We need the white rear cover of a delivery robot's chassis. The battery lies behind it, so it must draw off rearward after two side screws.

Datum: floor under the chassis middle; x forward, z up; mm. Insets are from a 540 x 490 plan with R86 corners, R1600 ends and R3000 sides, which lean in by 1.5 degrees from x = 0.

- Span: z = 85.3 to 202, inset 6 below, 9 at z = 193, 18 at the top; a front half meets it at x = 0, and a rib on each of that half's flanks reaches 10 behind this cover's wall at z = 130.
- Pegs under the top plate (z = 186): x = -237, y = ±130, 5.5 across, with heads 3.15 below the plate.
- Side screws M4: x = 24, z = 171, in a 2.5 pocket between y = ±228.8 and ±231.3.
- Charging unit: plate face at x = -248, held at y = ±46, z = 127. Two contacts 70 x 10, 33 apart in height, stand 20 off it, with a 12 mm receiver between.
- A 1 mm dark band, inset 8.4, z = 162 to 180, dipping to 147 between x = -184 and -25.

Docking pushes lightly. 2,000 a year.

This is a visible, curved half ring with fittings inside, so it is moulded in white ABS, 3 mm thick at the bottom and 3.5 near the top.

Two lugs with open 5.8 mm slots slide onto the pegs. Each flank has two tongues that reach 34 mm past the seam behind the front half: one at z = 171, drilled for the side screw, and one at z = 108, which keeps the lower part of the seam from stepping outward without a screw. The front half's ribs keep it from stepping inward.

The charging unit hangs on two bosses with pilots for 3.5 mm tapping screws. Its contacts pass slots with 0.3 mm of play and stand about 5 mm proud, so the dock meets them before it meets the cover.

The band lies in a groove with its floor 9.4 mm inside the plan. Where the band dips, the recess is 0.2 mm deeper and leaves only 1.4 mm of wall, and from x = -120 forward only 1.1 mm, since the relief behind the tongues takes 0.3 mm off the inside. I accept that there, since the taped band backs it, but the toolmaker must show that 1.1 mm fills before the steel is cut. The dips need slides in the mould, and so does the space behind the tongues' roots, one on each flank from below.

CAD program (CadQuery, mm):

```python
"""Rear cover."""

from math import acos, asin, atan2, cos, radians, sin, sqrt, tan
import cadquery as cq

WALL = 3
COVE = WALL / 2  # in the inside corners between a moulding's walls
DRAFT, LEAST_DRAFT = 1, 0.6
GAP = 0.3
CLEAR = {2.9: 3.4, 3: 3.4, 3.5: 4, 4: 4.5, 5: 5.5, 6: 6.6, 8: 9}
PILOT = {2.9: 2.3, 3.5: 2.8}
LUG_W = 16
PEG_D = 5.5
SIDE_R, SIDE_LEAD = 3000, 1.5
CHASSIS = (270, 245, 86, 1600)
COVER = [(85.3, 6), (193, 9), (202, 18)]
COVER_ROOM = [(87.3, 9), (192, 12.5), (200, 20.5)]
BAND_INSET, BAND_T = 8.4, 1
BAND_TOP, BAND_LOW, BAND_DEEP = 180, 162, 147
BAND_KNEES = (-216, -184, -25, -8)
SIDE_SCREW_X = 24
COVER_SCREW_Z = 171
TONGUE_T = 2.5
TONGUE_H = 20
TONGUE_TIP = 34
TONGUE_RELIEF = 115
COVER_LAP_Z = 108
COVER_LUG = (237, 130)
CONTACT_L, CONTACT_W, CONTACT_PITCH, CONTACT_Z = 70, 10, 33, 127
DOCK_EYE_D = 12
TOP_Z = 186
CARRIER_X = 248
CARRIER_SCREW_Y = 46


def plan(inset, start, z=0):
    """Half of the chassis plan, from x = start round the rear end and back, left open at the start."""
    length, width, corner, crown = CHASSIS
    lead = radians(SIDE_LEAD)
    side = cq.Vector(SIDE_R * sin(lead), width - SIDE_R * cos(lead), 0)
    rear = cq.Vector(crown - length, 0, 0)

    # the corner's centre, from the centres of the side and the crown
    a, b, c = SIDE_R - corner, crown - corner, (rear - side).Length
    turn = atan2(rear.y - side.y, rear.x - side.x) + acos((a**2 + c**2 - b**2) / (2 * a * c))
    to_side = cq.Vector(cos(turn), sin(turn), 0)
    middle = side + to_side * a
    to_rear = (middle - rear).normalized()

    radius = SIDE_R - inset
    p0 = cq.Vector(start, side.y + sqrt(radius**2 - (start - side.x) ** 2), 0)
    p2 = side + to_side * radius
    p1 = side + (p0 + p2 - side * 2).normalized() * radius
    p3 = middle + (to_side + to_rear).normalized() * (corner - inset)
    p4 = rear + to_rear * (crown - inset)
    q0, q1, q2, q3, q4 = [(p.x, -p.y) for p in (p0, p1, p2, p3, p4)]
    return (
        cq.Workplane("XY", origin=(0, 0, z))
        .moveTo(p0.x, p0.y)
        .threePointArc((p1.x, p1.y), (p2.x, p2.y))
        .threePointArc((p3.x, p3.y), (p4.x, p4.y))
        .threePointArc((inset - length, 0), q4)
        .threePointArc(q3, q2)
        .threePointArc(q1, q0)
    )


def tapered(length, width, radius, depth, plane, draft=3):
    """A window, pad or rib that grows along the plane's normal."""
    more = depth * tan(radians(draft))
    near = cq.Sketch().rect(length, width).vertices().fillet(radius)
    far = cq.Sketch().rect(length + 2 * more, width + 2 * more).vertices().fillet(radius + more)
    return cq.Workplane(plane).placeSketch(near, far.moved(cq.Location((0, 0, depth)))).loft(ruled=True)


def lug(x, y, z, reach, bore):
    """A slotted foot for a peg at (-x, y), which grows outward into its shell's wall."""
    slope, slot = tan(radians(LEAST_DRAFT)), bore / 2
    foot = (
        cq.Workplane("YZ", origin=(-x - reach, y, z + WALL / 2))
        .rect(LUG_W + 2 * reach * slope, WALL + 2 * (reach - 1) * slope)
        .workplane(offset=reach + 5)
        .rect(LUG_W - 10 * slope, WALL - 12 * slope)
        .loft(ruled=True)
    )
    hole = cq.Workplane("XY", origin=(-x, y, z)).circle(slot).extrude(2 * WALL, both=True)
    mouth = (
        cq.Workplane("XY", origin=(-x, y, z))
        .polyline([(0, -slot), (6, -slot - GAP), (6, slot + GAP), (0, slot)])
        .close()
        .extrude(2 * WALL, both=True)
    )
    return foot.cut(hole).cut(mouth)


def side_y(z):
    """How far out the inside of a chassis wall is where its side screw sits."""
    (z0, a), (z1, b) = COVER_ROOM[:2]
    radius, lead = SIDE_R - a - (b - a) * (z - z0) / (z1 - z0), radians(SIDE_LEAD)
    turn = asin((SIDE_SCREW_X + SIDE_R * sin(lead)) / radius)
    return CHASSIS[1] - SIDE_R * cos(lead) + radius * cos(turn)


COVER_SEAT = side_y(COVER_SCREW_Z) - 1.2
COVER_TONGUES = [(COVER_SEAT, COVER_SCREW_Z), (side_y(COVER_LAP_Z) - 0.8, COVER_LAP_Z)]


def wall(rows, room):
    """Half a ring of chassis wall, swept round the plan; it is coved under its shoulder."""
    path = plan(0, 12).wire().val()
    along = path.tangentAt(0)
    inward = cq.Vector(-along.y, along.x, 0)
    points = [(inset, z) for z, inset in room + rows[::-1]]
    z, inset = room[1]
    section = (
        cq.Sketch()
        .polygon([*points, points[0]])
        .vertices(cq.selectors.NearestToPointSelector((inset, z, 0)))
        .fillet(COVE)
    )
    ring = (
        cq.Workplane(cq.Plane(origin=path.startPoint(), xDir=inward, normal=along))
        .placeSketch(section)
        .sweep(path, transition="transformed")
    )
    front = cq.Workplane("XY", origin=(-GAP / 2, 0, 0)).box(50, 600, 300, centered=(False, True, False))
    return ring.cut(front)


def tongue(y, z, side):
    """It steps in from a rear half's edge and laps behind the front half, where the side screw catches it"""
    laps = []
    for x, thickness, out in ((TONGUE_TIP, TONGUE_T - GAP, -1.2), (-0.5, 4, 1)):
        plane = cq.Plane(origin=(x, side * (y + out), z), xDir=(0, 1, 0), normal=(-1, 0, 0))
        laps.append(tapered(thickness, TONGUE_H, 0.5, x + WALL + 1, plane, LEAST_DRAFT))
    return laps[0].union(laps[1])


def tongue_relief(room, side):
    """What a slide keeps free behind the tongues' roots, from below."""
    (z0, low), (z1, high) = room[:2]
    top, bottom = COVER_SCREW_Z + TONGUE_H / 2 + 1, z0 - 60
    plane = cq.Plane(
        origin=(-WALL - 1 - TONGUE_RELIEF / 2, side * COVER_SEAT, top), xDir=(1, 0, 0), normal=(0, 0, -1)
    )
    lead = radians(SIDE_LEAD)
    radii = [SIDE_R + GAP - low - (high - low) * (z - z0) / (z1 - z0) for z in (bottom - 1, top + 1)]
    centre = cq.Vector(SIDE_R * sin(lead), side * (CHASSIS[1] - SIDE_R * cos(lead)), bottom - 1)
    within = cq.Solid.makeCone(*radii, top - bottom + 2, centre, cq.Vector(0, 0, 1))
    return tapered(TONGUE_RELIEF + 1, 40, 2, top - bottom, plane, LEAST_DRAFT).intersect(cq.Workplane(obj=within))


def band_pocket():
    """The part of the band's recess that is sunk into the flanks, from the sides."""
    a, b, c, d = BAND_KNEES
    behind = plan(BAND_INSET + BAND_T + 0.2, 2, BAND_DEEP - 5).close().extrude(BAND_TOP - BAND_DEEP + 10)
    return (
        cq.Workplane("XZ")
        .polyline([(a - 2, BAND_LOW + 1), (b, BAND_DEEP), (c, BAND_DEEP), (d + 1, BAND_LOW + 1)])
        .close()
        .offset2D(GAP, "intersection")
        .extrude(CHASSIS[1] + 60, both=True)
        .cut(behind)
    )


def rear_cover():
    (z0, low), (z1, high) = COVER[:2]
    below, above = [(z, low + (high - low) * (z - z0) / (z1 - z0)) for z in (BAND_LOW - 1, BAND_TOP + 1)]
    groove = [below, (BAND_LOW - GAP, BAND_INSET + BAND_T), (BAND_TOP + GAP, BAND_INSET + BAND_T), above]
    half = wall([COVER[0], *groove, *COVER[1:]], COVER_ROOM)

    # the lugs end inside the wall
    within = plan(COVER_ROOM[1][1] - 1.5, 0, TOP_Z - 10).close().extrude(20)
    x, y = COVER_LUG
    for side in (1, -1):
        half = half.union(lug(x, side * y, TOP_Z - WALL, 30, PEG_D + GAP).intersect(within))

    dock = cq.Plane(origin=(-CARRIER_X, 0, CONTACT_Z), xDir=(0, -1, 0), normal=(-1, 0, 0))
    screws = [(CARRIER_SCREW_Y, 0), (-CARRIER_SCREW_Y, 0)]
    pegs = cq.Workplane(dock).pushPoints(screws).circle(7 / 2).extrude(12.5, taper=-DRAFT)
    pilots = (
        cq.Workplane(dock)
        .pushPoints(screws)
        .circle((PILOT[3.5] + 11 * tan(radians(LEAST_DRAFT))) / 2)
        .extrude(11, taper=LEAST_DRAFT)
    )
    windows = (
        cq.Workplane(dock)
        .workplane(offset=10)
        .pushPoints([(0, CONTACT_PITCH / 2), (0, -CONTACT_PITCH / 2)])
        .slot2D(CONTACT_L + GAP, CONTACT_W + GAP)
        .moveTo(0, 0)
        .circle((DOCK_EYE_D + GAP) / 2)
        .extrude(10, taper=-2)
    )
    return half.union(pegs).cut(pilots).cut(windows)


half = rear_cover().cut(band_pocket())
for side in (1, -1):
    for y, z in COVER_TONGUES:
        half = half.union(tongue(y, z, side))
for side in (1, -1):
    half = half.cut(tongue_relief(COVER_ROOM, side))

side_screws = (
    cq.Workplane("XZ", origin=(SIDE_SCREW_X, 0, COVER_SCREW_Z))
    .circle(CLEAR[4] / 2)
    .extrude(CHASSIS[1] + 10, both=True)
)

result = half.cut(side_screws)
```
